- **What it does:** carries a robot's power board above a module, and keeps any pull on the supply cable away from its plug.
- **Datum:** x across the robot from its centre, y forward, z = 0 on top of the plastic cover below.
- **Cover:** M3 threads at x = ±26, y = −9.5. It supports the part only from y = −21 to 2.
- **Board:** 100 × 50 mm, centred at x = 10, y = 0, underside at z = 8. Four M3 holes at x = −35.5 and 55.5, y = ±20.5.
- **Hood:** stands round the board, 105 × 55 mm outside, and ends at z = 3.
- **Supply cable:** 8 mm thick. It leaves the board rearward at x = 39, z = 14, then rises to the operator's hand.
- **Tyres:** inner faces at x = ±66.5.
- **Joint behind:** its bracket starts at y = −29, between x = ±18, and reaches up to z = 12. Its yoke swings no nearer than y = −63 and reaches up to z = 23; the supply cable passes over it.
- **Pull:** up to 40 N, at which the robot lifts off the floor.
- **Quantity:** 5 a year, dry use.

Most of the board overhangs its narrow support, and the cable can pull upward with 40 N. A plastic tray would have to be thick; 2.5 mm 5052 sheet does both jobs in one piece, laser cut with a single bend.

The flat part matches the hood, 105 × 55 mm, and so closes the board from below and stays 4 mm clear of the tyre. Four pressed-in standoffs, 8 mm long, set the board's height and leave room for the two fixing screws' heads.

Behind the hood a tongue 16 mm wide and 28 mm long bends up by 25°, toward the rising cable. The cable is tied to it 22 mm from the bend. Two notches leave a neck 8 mm wide, the cable's own width, so the tie cannot slide. At the bend, 40 N × 22 mm on 16 × 2.5 mm gives 53 MPa.

The part in build123d (millimetres):

```python
"""Power deck. Carries the power board on four standoffs, and takes the tether's pull on its tongue"""

from build123d import *

M3_CLEAR = 3.4
SERVO_TAIL = 45
BRACKET_T = 2.5
DECK_AT = 11.5
DECK_SCREW_Y = 26
POWER_L, POWER_W, POWER_CORNER, POWER_X, POWER_MID = 100, 50, 2, 47, 10
POWER_HOLES = [(POWER_MID + u * (POWER_L / 2 - 4.5), v * (POWER_W / 2 - 4.5)) for u, v in ((-1, -1), (1, 1), (-1, 1), (1, -1))]
TETHER_X = 39
STANDOFF_D = 4.2
HOOD_WALL = 2
HOOD_PLAY = 0.5
HOOD_L, HOOD_W, HOOD_CORNER = (size + k * (HOOD_WALL + HOOD_PLAY) for size, k in ((POWER_L, 2), (POWER_W, 2), (POWER_CORNER, 1)))
DECK_HOLES = [(s * DECK_SCREW_Y, POWER_X - SERVO_TAIL - DECK_AT) for s in (-1, 1)]
TONGUE_W, TONGUE_L, TONGUE_ANGLE, TONGUE_BEND = 16, 28, 25, HOOD_W / 2 + BRACKET_T  # behind the hood; the tether is tied to it and led up over the yoke
TONGUE_TIE, TONGUE_NOTCH = 22, 4
TETHER_D = 8


def deck_outline():
    """The deck's flat part, up to the tongue's bend."""
    with BuildSketch() as outline:
        with Locations((POWER_MID, 0)):
            RectangleRounded(HOOD_L, HOOD_W, HOOD_CORNER)
        with Locations((TETHER_X, 0)):
            Rectangle(TONGUE_W, TONGUE_BEND, align=(Align.CENTER, Align.MAX))
        with Locations(*DECK_HOLES):
            Circle(M3_CLEAR / 2, mode=Mode.SUBTRACT)
    return outline.sketch


def tongue_outline():
    """The tongue runs toward -y from its bend; two notches keep the tie from sliding."""
    with BuildSketch() as outline:
        Rectangle(TONGUE_W, TONGUE_L, align=(Align.CENTER, Align.MAX))
        fillet(outline.vertices().group_by(Axis.Y)[0], BRACKET_T)
        with Locations((TONGUE_W / 2, -TONGUE_TIE), (-TONGUE_W / 2, -TONGUE_TIE)):
            RectangleRounded(TONGUE_W - TETHER_D, TONGUE_NOTCH, 0.5, mode=Mode.SUBTRACT)
    return outline.sketch


def tongue_root():
    """Where the tongue's underside leaves its bend."""
    return Pos(TETHER_X, -TONGUE_BEND, 2 * BRACKET_T) * Rot(-TONGUE_ANGLE, 0, 0) * Pos(0, 0, -2 * BRACKET_T)


deck_flat, tongue_flat = deck_outline(), tongue_root() * tongue_outline()
with BuildPart() as deck:
    extrude(deck_flat, BRACKET_T)
    with BuildSketch(Plane.XZ.offset(TONGUE_BEND)):
        with Locations((TETHER_X, BRACKET_T / 2)):
            Rectangle(TONGUE_W, BRACKET_T)
    revolve(axis=Axis((0, -TONGUE_BEND, 2 * BRACKET_T), (-1, 0, 0)), revolution_arc=TONGUE_ANGLE)
    extrude(tongue_flat, BRACKET_T, Plane(tongue_root()).z_dir)
    with Locations(*POWER_HOLES):
        Hole(STANDOFF_D / 2, BRACKET_T)

result = deck.part
```
